On a table-top servo arm, the pan servo is held only by its tail, in a pedestal. This part ties the servo's free end to that pedestal and carries the plate for the electronics. Datum: pan axis at table level, x forward.
- Servo: 24.7 wide, front at x 10.1, top face at z 62.4, lowered to z 60.9 ahead of x −5.8.
- Pedestal: from x −23.5 (31 wide) to x −33 (33.6 wide), then straight to x −60.5. It has a ledge at z 40 and 1.6 mm pilot holes in both sides at x −49, z 50.
- The part goes on from above, past the pedestal's top at z 72.
- The plate's tongue comes down from above behind the pedestal and rests at z 48. It is 21 mm wide, 17.4 at its neck and 1.6 deep. A 6 mm wide catch on it, at z 63 to 66.5, springs 0.9 mm beyond its face.
- A turning web passes 21 mm from the pan axis. It is 6 mm wide there and swings 114.6° to either side of straight ahead.
- The servo's stall torque is 2.9 N·m.
- 1000 a year, revised yearly; room temperature.

The servo's reaction pushes its nose sideways, so the part is a closed band round nose and pedestal. It is printed in PLA standing upright: the layers then run round the band, and the pull stays within them. Yearly changes rule out a mould.

The walls are about 3 mm, with 0.15 mm of play a side, so the band slides on by hand. Its front corners are rounded and stay inside the 21 mm circle of the turning web. Its sides leave that circle behind x −12, and clear the web by 0.9 mm at the end of its swing. Ahead of x −32 the band stops at z 60.5, below the servo's top face. Behind that it rises to z 71 to give the plate a longer guide.

The rear wall has a dovetail slot 1.8 mm deep and 22 mm wide at its back, open at the top and closed at z 48. A window 7 mm wide goes through the slot's back, so the plate's catch can drop in. Two small screws fix the band, with their heads set in pockets.

The model, in build123d:

```python
"""Base motor holder."""

from build123d import *

SERVO_NOSE = 10.1
SERVO_W = 24.7
SMALL_CLEAR = 2.2
SMALL_POCKET = 4.2
FIT = 0.15  # a side, between the band and the servo and pedestal it slides over
LEAD_IN = 0.5
SOFT = 1  # radius of small edges
THROUGH = 120
BASE_REAR = -60.5
LEDGE_Z = 40
HOLDER_SCREW = (-49, 50)
HOLDER_REAR, HOLDER_HALF, BAND_TOP, HOLDER_TOP, HOLDER_STEP, HOLDER_SEAT = -63.7, 20, 60.5, 71, -32, 18.6
HOLDER_OUT = [(13, 15.3, 5), (0, 15.5), (-34, HOLDER_HALF), (HOLDER_REAR, HOLDER_HALF, 3)]
HOLDER_IN = [(SERVO_NOSE + FIT, SERVO_W / 2 + FIT, 2), (0, SERVO_W / 2 + FIT), (-33, 16.95), (BASE_REAR - FIT, 16.95, 2)]
DOVETAIL_NECK = 18
DOVETAIL_W = 22
DOVETAIL_DEPTH = 1.8
DOVETAIL_FLOOR = 48
PLATE_GAP = 0.5
LATCH_W = 6
BARB_FOOT = 63
BARB_TOP = 66.5


def top(z):
    return Plane.XY.offset(z)


def side(y):
    """Sketch in x and z at y; it extrudes toward -y."""
    return Plane.XZ.offset(-y)


def across(x):
    return Plane.YZ.offset(x)


def both(half):
    """A symmetric outline from its half."""
    return [*half, *[(u, -v, *r) for u, v, *r in reversed(half)]]


def span(u, v):
    return [(u[0], v[0]), (u[1], v[0]), (u[1], v[1]), (u[0], v[1])]


def outline(corners, plane):
    """A sketch through the corners, rounded where they have a radius."""
    points = [c[:2] for c in corners]
    if sum(a[0] * b[1] - b[0] * a[1] for a, b in zip(points, points[1:] + points[:1])) < 0:
        points.reverse()
    with BuildSketch() as sketch:
        Polygon(*points, align=None)
        for u, v, *radius in corners:
            if radius:
                fillet(sketch.vertices().sort_by_distance((u, v, 0))[0], radius[0])
    return plane * sketch.sketch


def bores(places, d, plane, point=None):
    """Round holes; with point (degrees), teardrops that print lying without support."""
    with BuildSketch() as sketch:
        with Locations(*places):
            Circle(d / 2)
            if point is not None:
                Rectangle(d / 2, d / 2, rotation=point - 45, align=(Align.MIN, Align.MIN))
    return plane * sketch.sketch


def at_height(part, axis, value):
    """The edges that lie in the plane at value along the axis."""
    return part.edges().filter_by(lambda e: all(abs(e.position_at(t).dot(axis.direction) - value) < 1e-4 for t in (0, 0.5, 1)))


def dovetail(play):
    """The slot in the holder, or with play the plate's tongue."""
    neck = DOVETAIL_NECK / 2 - 1.5 * play
    return both([(HOLDER_REAR + DOVETAIL_DEPTH - play, DOVETAIL_W / 2 - 2.5 * play, 2 * FIT + play), (HOLDER_REAR, neck), (HOLDER_REAR - PLATE_GAP, neck)])


with BuildPart() as holder:
    extrude(outline(both(HOLDER_OUT), top(LEDGE_Z)), amount=HOLDER_TOP - LEDGE_Z)
    fillet(at_height(holder, Axis.Z, HOLDER_TOP), SOFT)
    chamfer(at_height(holder, Axis.Z, LEDGE_Z), LEAD_IN)
    step = [(HOLDER_STEP, HOLDER_TOP + 1), (HOLDER_STEP, BAND_TOP, 2), (THROUGH, BAND_TOP), (THROUGH, HOLDER_TOP + 1)]
    extrude(outline(step, side(0)), amount=THROUGH, both=True, mode=Mode.SUBTRACT)
    extrude(outline(both(HOLDER_IN), top(LEDGE_Z)), amount=HOLDER_TOP, mode=Mode.SUBTRACT)
    chamfer(holder.faces().sort_by(Axis.Z)[0].inner_wires()[0].edges(), 2 * FIT)
    extrude(outline(dovetail(0), top(DOVETAIL_FLOOR)), amount=HOLDER_TOP, mode=Mode.SUBTRACT)
    window = span((-LATCH_W / 2 - LEAD_IN, LATCH_W / 2 + LEAD_IN), (BARB_FOOT, BARB_TOP))
    extrude(outline(window, across(HOLDER_REAR)), amount=BASE_REAR - HOLDER_REAR, mode=Mode.SUBTRACT)  # for the plate's barb
    extrude(bores([HOLDER_SCREW], SMALL_CLEAR, side(0)), amount=HOLDER_HALF, both=True, mode=Mode.SUBTRACT)
    for way in (1, -1):
        extrude(bores([HOLDER_SCREW], SMALL_POCKET, side(way * HOLDER_SEAT), 90), amount=-way * HOLDER_HALF, mode=Mode.SUBTRACT)

result = holder.part
```
